Each of the two swinging legs of a panel hoist's tripod has an upper and a lower member, and this is the lower one, pulled with up to 2.9 kN when the castor is loaded; 6,000 are needed a year, for dusty and damp sites. Its inner end turns on a vertical 8 mm pin between two level lugs, which leave a 4.5 mm gap centred 70.5 mm above the floor, reach 13 mm past the pin and stand on a wall 28 mm behind it. Its outer end joins an upright castor sleeve, 18 mm in diameter and 722 mm from the pin, on which it has the height from 145 to 186 mm, above a castor wheel that is 120 mm high and sweeps a radius of 102 mm round the sleeve's axis.

The hinge is low and the castor's sleeve is high, so the member has to climb over the wheel. I use mild steel tube, 25 x 1.5 mm: its 111 mm² carry the direct pull of 2.9 kN at 26 MPa.

The tube runs level, rises by 83.5 mm at 8.5°, then runs level again, so both ends meet their neighbours squarely. The inner end is pressed to a 3 mm flat along the tube's underside, which enters the 4.5 mm gap without a separate fitting. The flat is 35 mm long, with its hole 12 mm from the end, so the round tube starts well clear of the lugs. Its corners swing at about 23 mm from the pin, inside the 28 mm to the wall. The pin presses the hole with 2,900 / (8 x 3) = 121 MPa.

The outer end is pressed upright, which gives a weld about 38 mm tall on the sleeve. A 3 mm hole underneath vents the closed tube.

The part in CadQuery (millimetres):

```python
"""Lower tube.

x runs outward from the inner end, and the pin stands at x = 12.
z = 0 is the axis of the inner level run, 81.5 above the floor.
"""

import math
import cadquery as cq


def sin(angle):
    return math.sin(math.radians(angle))


def cos(angle):
    return math.cos(math.radians(angle))


def tan(angle):
    return math.tan(math.radians(angle))


PIN_HOLE = 8.5
LOWER_D = 25
TUBE_WALL, VENT_D, VENT_AT = 1.5, 3, 45
FLAT_L, FLAT_END, BLADE_L = 35, 12, 6  # a pressed flat, its end past the pin, the upright flat at the castor
LOWER_Z = 81.5
LOWER_SLOPE = 8.5
LOWER_LEVEL = 100
LOWER_RISE = 83.5
LOWER_R = 100
LEG_L = 722
SLEEVE_D = 18

LOWER_FLAT_Z = LOWER_Z - LOWER_D / 2 + TUBE_WALL
LEG_TUBE_L = FLAT_END + LEG_L - SLEEVE_D / 2


def hole(d, at, depth=400):
    """A drill along z, half the depth each way."""
    return cq.Workplane("XY", origin=at).circle(d / 2).extrude(depth / 2, both=True)


def pressed_end(d, flat, shift=0):
    """A tube's end at x = 0, pressed shut, and its run back to round."""
    wide, run = math.pi * (d - TUBE_WALL) / 2 + TUBE_WALL, 1.2 * d

    def transition(wall):
        """The run from the flat's rectangle to the round, in five ruled strips."""
        y, z = wide / 2 - wall, TUBE_WALL - 0.95 * wall
        corner = math.degrees(math.atan2(z, y))
        corners = [(z, -z), (y, -z), (y, z), (-y, z), (-y, -z), (z, -z)]
        angles = [-45, -corner, corner, 180 - corner, 180 + corner, 315]

        def on_round(angle):
            radius = d / 2 - wall
            return cq.Vector(flat + run, radius * cos(angle), radius * sin(angle))

        points = [cq.Vector(flat, py, shift + pz) for py, pz in corners]
        lines = [cq.Edge.makeLine(p, q) for p, q in zip(points, points[1:])]
        arcs = [
            cq.Edge.makeThreePointArc(on_round(a), on_round((a + b) / 2), on_round(b))
            for a, b in zip(angles, angles[1:])
        ]
        faces = [cq.Face.makeFromWires(cq.Wire.assembleEdges(edges)) for edges in (lines, arcs)]
        faces += [cq.Face.makeRuledSurface(line, arc) for line, arc in zip(lines, arcs)]
        return cq.Workplane(obj=cq.Solid.makeSolid(cq.Shell.makeShell(faces)))

    blade = cq.Workplane("XY", origin=(flat / 2, 0, shift)).box(flat, wide, 2 * TUBE_WALL)
    return transition(0).cut(transition(TUBE_WALL)).union(blade)


def leg_tube(d, first, last, rise):
    """The round length of a leg's tube, along x between its pressed ends."""
    knee_x = LOWER_LEVEL + rise / tan(LOWER_SLOPE)
    level = LOWER_R * tan(LOWER_SLOPE / 2)
    slope_x, slope_z = level * cos(LOWER_SLOPE), level * sin(LOWER_SLOPE)
    path = (
        cq.Workplane("XZ")
        .moveTo(first, 0)
        .lineTo(LOWER_LEVEL - level, 0)
        .tangentArcPoint((LOWER_LEVEL + slope_x, slope_z), relative=False)
        .lineTo(knee_x - slope_x, rise - slope_z)
        .tangentArcPoint((knee_x + level, rise), relative=False)
        .lineTo(last, rise)
    )
    return (
        cq.Workplane("YZ", origin=(first, 0, 0))
        .circle(d / 2)
        .circle(d / 2 - TUBE_WALL)
        .sweep(path)
    )


d = LOWER_D
shift = LOWER_FLAT_Z - LOWER_Z
rise = LOWER_RISE
vent_d = VENT_D
vent_x = LEG_TUBE_L - VENT_AT

castor_end = (
    pressed_end(d, BLADE_L)
    .rotate((0, 0, 0), (0, 1, 0), 180)
    .rotate((0, 0, 0), (1, 0, 0), 90)
    .translate((LEG_TUBE_L, 0, rise))
)

tube = (
    leg_tube(d, FLAT_L + 1.2 * d, LEG_TUBE_L - BLADE_L - 1.2 * d, rise)
    .union(pressed_end(d, FLAT_L, shift))
    .union(castor_end)
    .cut(hole(PIN_HOLE, (FLAT_END, 0, 0)))
    .cut(hole(vent_d, (vent_x, 0, rise - d / 2), depth=8))
)

result = tube
```
